The block that bends in the forked end of a welding robot's forearm and carries the tool drive. Datum: the point where bend axis and tool axis cross.

- Fork: legs 40 to either side, its root 115 behind; the block swings 135° each way.
- One side: a reducer's output face at 31, 52 across, M4 threads on a 30 circle (six); 43 N·m peak. Its fixed 63 mm case reaches in to 34.
- Other side: a journal piece with a 44 pilot reaching in to 27, its flange at 38, six M4 on a 53 circle.
- Front: a bearing sleeve, 40 across, reaching in to 27; its 73 flange at 57, six M4 on a 65 circle.
- Inside, two mitre gears, 34 across, run in grease that must be renewable.
- Zeroing: with the tool axis straight ahead, a two-pin gauge joins the block to a 4 mm hole in the fork's top, 48 out on the journal's side and 50 up.
- 400 a year; every gram is carried at full reach.

Three bores meet at one point, and the gears' mesh depends on their squareness. So the block is one A356 casting, sand-cast and heat-treated, with every bore machined.

It is 76 wide, 2 clear of each fork leg, and 97 across. A 42 mm room runs in from the journal's side and holds the gears. It stops 6 short of the reducer's face. Through that floor, six M4 screws go into the reducer from inside, before the journal piece closes the room. They hold 6 × 5.8 kN × 0.15 × 15 mm = 78 N·m by friction, against 43.

A 66 mm recess, 5 deep, clears the reducer's fixed case. The nose is 74 across, to back the sleeve's flange. The journal's pilot bore is half a millimetre deeper than the pilot, so only the flange bears. Two M6 ports at the back serve as grease inlet and vent.

The part in build123d (millimetres):

```python
"""Wrist body."""

import math
from typing import NamedTuple
from build123d import *

WAYS = {"+X": (1, 0, 0), "-X": (-1, 0, 0), "+Y": (0, 1, 0), "-Y": (0, -1, 0), "+Z": (0, 0, 1), "-Z": (0, 0, -1)}
PITCH = {3: 0.5, 4: 0.7, 5: 0.8, 6: 1, 8: 1.25, 10: 1.5, 12: 1.75, 16: 1.5, 20: 1.5}
UP, DOWN = (Align.CENTER, Align.CENTER, Align.MIN), (Align.CENTER, Align.CENTER, Align.MAX)
CENTRE = [(0, 0)]
LEAD_IN = 0.5
DRAFT = 1.5
SLOPE = math.tan(math.radians(DRAFT))


class Holes(NamedTuple):
    """Like holes in one face. kind: "drill", "fit" (bored or reamed, with a lead-in), "blind" (drilled), "pin" (blind, reamed),
    "tap" (blind) or "tap through". channel: the depth to which a tap drill goes on as a grease way."""
    face: Plane
    spots: list
    d: float
    depth: float
    kind: str = "drill"
    channel: float = 0

    def seats(self, lift=0):
        return [self.face.location * Pos(a, b, lift) for a, b in self.spots]

    @property
    def drilled(self):
        return max(self.depth + 3 * PITCH[self.d], self.channel) if self.kind == "tap" else self.depth + 0.5 * (self.kind == "pin")

    def opposite(self):
        """The same holes in the piece that lies on this face."""
        return self._replace(face=Plane(self.face.origin, self.face.x_dir, -self.face.z_dir), spots=[(a, -b) for a, b in self.spots])


def facing(way, x=0, y=0, z=0):
    return Plane((x, y, z), (0, 1, 0) if way[1] == "X" else (1, 0, 0), WAYS[way])


def polar(r, angle, start=(0, 0)):
    return start[0] + r * math.cos(math.radians(angle)), start[1] + r * math.sin(math.radians(angle))


def zero_mark(face):
    """Each axis has one such hole on either side of its joint; a two-pin gauge bridges them while its encoder is zeroed"""
    return Holes(face, CENTRE, 4, 4, "pin")


def bolt_circle(d, count, first=0):
    return [polar(d / 2, first + 360 * k / count) for k in range(count)]


def outline(points, plane=Plane.XY):
    """A closed sketch through corners (a, b) or (a, b, radius)."""
    turn = sum(p[0] * q[1] - q[0] * p[1] for p, q in zip(points, [*points[1:], points[0]]))
    with BuildSketch(plane) as sketch:
        Polygon(*[p[:2] for p in (points if turn > 0 else points[::-1])], align=None)
        for a, b, radius in (p for p in points if len(p) == 3):
            fillet(sketch.vertices().sort_by_distance((a, b, 0))[0], radius)
    return sketch.sketch


def spin(profile, at=Plane.XY, mode=Mode.ADD):
    """Revolves corners (diameter, height) or (diameter, height, radius) about the normal of a plane."""
    half = outline([(p[0] / 2, *p[1:]) for p in profile], Plane(at.origin, at.x_dir, -at.y_dir))
    revolve(half, Axis(at.origin, at.z_dir), mode=mode)


def disc(d, z0, z1, at=Plane.XY, mode=Mode.ADD):
    with Locations(at.offset(z0)):
        Cylinder(d / 2, z1 - z0, align=UP, mode=mode)


def sink(*tables):
    """Cuts tables of holes into the part being built."""
    cutters = []
    for holes in tables:
        with BuildPart(mode=Mode.PRIVATE) as cutter:
            Cylinder(holes.d / 2, holes.depth, align=DOWN)
            if holes.kind == "tap":
                Cylinder((holes.d - PITCH[holes.d]) / 2, holes.drilled, align=DOWN)
            if holes.kind == "pin":
                Cylinder(holes.d / 2 - 0.1, holes.drilled, align=DOWN)
            if holes.kind in ("pin", "blind") or holes.channel:
                r = (holes.d - PITCH[holes.d]) / 2 if holes.channel else holes.d / 2 - 0.1 * (holes.kind == "pin")
                with Locations((0, 0, -holes.drilled)):
                    Cone(0, r, 0.6 * r, align=DOWN)
            if holes.kind == "fit":
                Cone(holes.d / 2 - LEAD_IN, holes.d / 2 + LEAD_IN, 2 * LEAD_IN, align=DOWN)
        cutters += [seat * cutter.part for seat in holes.seats()]
    add(cutters, mode=Mode.SUBTRACT)


FORK_HALF = 57
WAVE_LENGTH = 26
BEND_UNIT, TWIST_UNIT = (79, 63, 52, 71, 30, 50), (73, 56, 44, 65, 17, 42)
BEND_OUTPUT_SPOTS = bolt_circle(BEND_UNIT[4], 6)
TWIST_CASE_SPOTS = bolt_circle(TWIST_UNIT[3], 6, 30)
WRIST_D = 97
WRIST_HALF = 38
WRIST_NOSE_D = 74
QUILL_D = 40
QUILL_NOSE = 27
TRUNNION_D = 44
TRUNNION_FOOT = QUILL_NOSE
BEND_OUTPUT = FORK_HALF - WAVE_LENGTH
WRIST_MARK = zero_mark(facing("+Z", y=-28, z=WRIST_D / 2 - 0.5))
WRIST_CLEARANCE = Holes(facing("+Y", y=WRIST_HALF), CENTRE, 66, 5)
WRIST_SEAT = Holes(facing("+Y", y=BEND_OUTPUT + 2), CENTRE, BEND_UNIT[2], 2, "fit")
WRIST_HOLES = Holes(facing("+Y", y=BEND_OUTPUT), BEND_OUTPUT_SPOTS, 4.5, 6)
TRUNNION_SEAT = Holes(facing("-Y", y=-WRIST_HALF), CENTRE, TRUNNION_D, WRIST_HALF - TRUNNION_FOOT + 0.5, "fit")  # only the flange bears
TRUNNION_TAPS = Holes(TRUNNION_SEAT.face, bolt_circle(53, 6, 30), 4, 9, "tap")
WRIST_ROOM = Holes(TRUNNION_SEAT.face, CENTRE, TRUNNION_D - 2, WRIST_HALF + BEND_OUTPUT - WRIST_HOLES.depth)
WRIST_NOSE_SEAT = Holes(facing("+X", FORK_HALF), CENTRE, QUILL_D, 45, "fit")
WRIST_PORTS = Holes(facing("-X", -WRIST_D / 2), [(-12, 0), (12, 0)], 6, 28, "tap through")  # grease inlet and vent
WRIST_NOSE_TAPS = Holes(WRIST_NOSE_SEAT.face, TWIST_CASE_SPOTS, 4, 10, "tap")


def wrist_casting():
    with BuildPart() as part:
        rim = WRIST_D - 2 * WRIST_HALF * SLOPE
        spin([(0, -WRIST_HALF), (rim, -WRIST_HALF, 3), (WRIST_D, 0), (rim, WRIST_HALF, 3), (0, WRIST_HALF)], facing("+Y").rotated((0, 180, 0)))
        disc(WRIST_NOSE_D, 0, FORK_HALF, facing("+X"))
    return part.part


with BuildPart() as part:
    add(wrist_casting())
    sink(WRIST_CLEARANCE, WRIST_SEAT, WRIST_HOLES, TRUNNION_SEAT, TRUNNION_TAPS, WRIST_ROOM, WRIST_NOSE_SEAT, WRIST_NOSE_TAPS, WRIST_PORTS, WRIST_MARK)

result = part.part
```
